Between the two bearing blocks in each side frame of a mixing mill there is an open gap. On one side of the mill it leads to greased gears, on the other to a coupling. It has to be shut from outside, because grease spoils white stock.

Take the window's floor and the line midway between the rolls at a 2 mm nip as datum. The window is 300 mm high. The rear block ends 31 behind the line; the front block moves, and ends 29.5 to 41 in front of it. When an overload shears its breaker ring, it gives way 12 more, to 53 at most. Round covers on the blocks' outer sides come as close as 43 behind and 41.5 in front. The sill has two M8 threads on the line, 15 and 45 below the floor. The gears start 60 mm out from the frame.

At the gear end a 0.6 kg grease nozzle, 130 long, must be carried at height 295, 16 behind the line. It has two M6 threads, 14 apart. Two a mill, 120 a year.

A flat plate does it: 80 x 380 x 5 mm, laser cut from S235 and powder coated. The bearing covers set the width. They leave 84.5 mm when the rolls are closest, so 80 passes between them with 1.5 mm to spare in front. The rear block is lapped by 9 mm. At the widest nip a slit of 1 mm opens at the front block, too narrow for a finger. If the breaker ring shears there, the slit grows to 13 mm, and a finger can pass toward the gears. The mill must then be stopped and locked off at its isolator until a new ring is in.

The plate starts 60 below the window's floor, where two M8 bolts hold it to the sill, and ends 20 above the window, over the cap. Nothing is screwed to the cap, so that can be lifted off by itself.

Two 6.6 mm holes near the top carry the grease nozzle. Its weight bends the plate with only 6 N x 65 mm = 0.4 N m, or about 1 MPa. The same plate is used at the coupling end, where these holes stay empty.

The nozzle's screws go in from behind the plate, where cap screws have no clearance: their 10 mm heads would lie in the window, at height 295, and touch the cap at 300. So both holes are countersunk from the back, at 90 degrees and 13.5 mm wide, for M6 x 16 countersunk screws. The sinks are 3.5 mm deep, so the heads lie flush in the 5 mm plate, clear of the cap, and the nozzle stays at 295.

The model, in CadQuery:

```python
"""Window guard."""

import cadquery as cq

ROLL_Z = 1075
WINDOW_H = 300
WINDOW_LOW = ROLL_Z - WINDOW_H / 2
SILL_T = 60
GUARD_W, GUARD_T, GUARD_SCREWS = 80, 5, [(0, -15), (0, -45)]
NOZZLE_AT = (16, 1220)
NOZZLE_SCREWS = [(-7, 0), (7, 0)]
NOZZLE_SINK = 13.5  # countersunk heads M6 lie flush in the back, clear of the cap
CLEAR = {4: 4.5, 5: 5.5, 6: 6.6, 8: 9, 10: 11, 12: 13.5, 16: 17.5, 20: 22}


def shifted(points, du, dv):
    return [(u + du, v + dv) for u, v in points]


def make_window_guard():
    """Shuts the gap between the bearing blocks toward gears and coupling."""
    low, high = -SILL_T, WINDOW_H + 20
    return (
        cq.Workplane("YZ")
        .center(0, (low + high) / 2)
        .rect(GUARD_W, high - low)
        .extrude(GUARD_T)
        .edges("|X")
        .fillet(5)
        .copyWorkplane(cq.Workplane("YZ"))
        .pushPoints(GUARD_SCREWS)
        .circle(CLEAR[8] / 2)
        .cutBlind(GUARD_T)
        .copyWorkplane(cq.Workplane("ZY"))  # the back, with z before y
        .pushPoints([(z, y) for y, z in shifted(NOZZLE_SCREWS, -NOZZLE_AT[0], NOZZLE_AT[1] - WINDOW_LOW)])
        .cskHole(CLEAR[6], NOZZLE_SINK, 90, GUARD_T)
    )


result = make_window_guard()
```
